Job: seal a plastic cable cover to a flat pad on a motor, IP65, 3,000 a year. Measure from the middle of the cover's front edge, y rearward.

The pad is machined behind y = 7.5. In front of that it belongs to a second casting, left as cast, and rises 0.1 mm toward the cover's front edge. Liquid gasket fills the joint between the two.

The cover's footprint is 26 mm wide up to y = 23.5 and tapers to 22.6 at y = 41.5. Two 5 mm collars at x = ±9.5, y = 10.9 hold it exactly 1 mm off the pad; its screws pass through them into threads that open into the motor, and are fitted with thread lock. Wires come up through a window in the pad, 15 mm wide from y = 15.5 to 31.8, and an M3 earth screw with a 7 mm washer sits at y = 34.9. A cable saddle, 7 mm wide, stands on the pad from y = 8.1 to 11.8. The cover is light plastic and has only those two screws, so it can't press hard.

With two small screws and a plastic cover, the seal has to be soft. I use closed-cell sponge, 1.5 mm thick, which the collars squeeze by a third, to 1 mm, and to 0.9 mm at the front edge, where the pad rises. It is flat, so a steel-rule die cuts it.

The outline stands 0.5 mm proud of the cover, so a small shift in assembly still leaves the edge covered. Open notches go round the collars with 0.2 mm to spare. That puts the screws outside the seal, so the thread lock must fill their threads all round, or water follows them into the motor.

One opening serves wires, earth screw and saddle. It is 16.6 mm wide from y = 16.7 to 38.5, with a narrow bay 7.4 mm wide running forward round the saddle. Starting the wide part at 16.7 keeps a web of about 3 mm behind the notches, though the sponge then overhangs the window's front edge by 1.2 mm. The web at the rear end is also 3 mm inside the cover's edge.

The model, in build123d:

```python
"""Lead gasket."""

from math import radians, sin, tan
from build123d import *

LEAD_AT = 20.5
LEAD_TAPER_AT = 44
LEAD_END_AT = 62
LEAD_W = 26
LEAD_END_W = 22.6
LEAD_GASKET_T = 1.5
LEAD_GASKET_PROUD = 0.5
LEAD_GASKET_WEB = 3
LEAD_COLLAR_D, LEAD_OPENING_AT = 5, 37.2  # the cover stands on two collars, outside the seal
GRIP_T = 1.1
GRIPS_AT = (27.9, 33)
SADDLE_W = 7
LEAD_SCREW_AT = 31.4
LEAD_SCREW_Y = 9.5


def polygon(*corners):
    """A sketch through corners of (x, y) or (x, y, radius)."""
    points = [Vector(*p[:2]) for p in corners]
    if sum(a.cross(b).Z for a, b in zip(points, points[1:] + points[:1])) < 0:
        return polygon(*corners[::-1])
    turns = []
    for before, point, after, corner in zip(points[-1:] + points[:-1], points, points[1:] + points[:1], corners):
        back, on = (before - point).normalized(), (after - point).normalized()
        radius, half = corner[2] if len(corner) == 3 else 0, radians(back.get_angle(on)) / 2
        turns.append([point + back * radius / tan(half), point + (back + on).normalized() * (radius / sin(half) - radius), point + on * radius / tan(half)] if radius else [point])
    edges = []
    for turn, following in zip(turns, turns[1:] + turns[:1]):
        if len(turn) == 3:
            edges.append(Edge.make_three_point_arc(*turn))
        if (following[0] - turn[-1]).length > 1e-6:
            edges.append(Edge.make_line(turn[-1], following[0]))
    return Face(Wire(edges))


def lead_corners(inset=0.0):
    """The lead cover's footprint: x across, y from its front end to the rear."""
    half, end, taper, length = LEAD_W / 2 - inset, LEAD_END_W / 2 - inset, LEAD_TAPER_AT - LEAD_AT, LEAD_END_AT - LEAD_AT - inset
    return [(-half, inset, 1), (half, inset, 1), (half, taper), (end, length, 1), (-end, length, 1), (-half, taper)]


def lead_opening_corners():
    """Round the window and the earth screw, with a bay for the saddle."""
    start, end, bay = LEAD_OPENING_AT - LEAD_AT, LEAD_END_AT - LEAD_AT - LEAD_GASKET_WEB, GRIPS_AT[0] + GRIP_T / 2 - LEAD_AT
    wide, narrow = LEAD_END_W / 2 - LEAD_GASKET_WEB, SADDLE_W / 2 + 0.2
    side = [(narrow, bay, 0.5), (narrow, start, 1), (wide, start, 1), (wide, end, 1)]
    return [*side, *[(-x, *rest) for x, *rest in side[::-1]]]


def lead_gasket_corners():
    """The cover's footprint, a little larger, with a notch round each collar."""
    corners, y, half = lead_corners(-LEAD_GASKET_PROUD), LEAD_SCREW_AT - LEAD_AT, LEAD_COLLAR_D / 2 + 0.2
    edge, root = LEAD_W / 2 + LEAD_GASKET_PROUD, LEAD_SCREW_Y - half
    notch = [(edge, y - half), (root, y - half, LEAD_COLLAR_D / 2), (root, y + half, LEAD_COLLAR_D / 2), (edge, y + half)]
    return [*corners[:2], *notch, *corners[2:], *[(-x, *rest) for x, *rest in notch[::-1]]]


def lead_gasket_outline():
    with BuildSketch() as outline:
        add(polygon(*lead_gasket_corners()))
        add(polygon(*lead_opening_corners()), mode=Mode.SUBTRACT)
    return outline.sketch


outline = lead_gasket_outline()
thickness = LEAD_GASKET_T

with BuildPart() as part:
    extrude(outline, thickness)

result = part.part
```
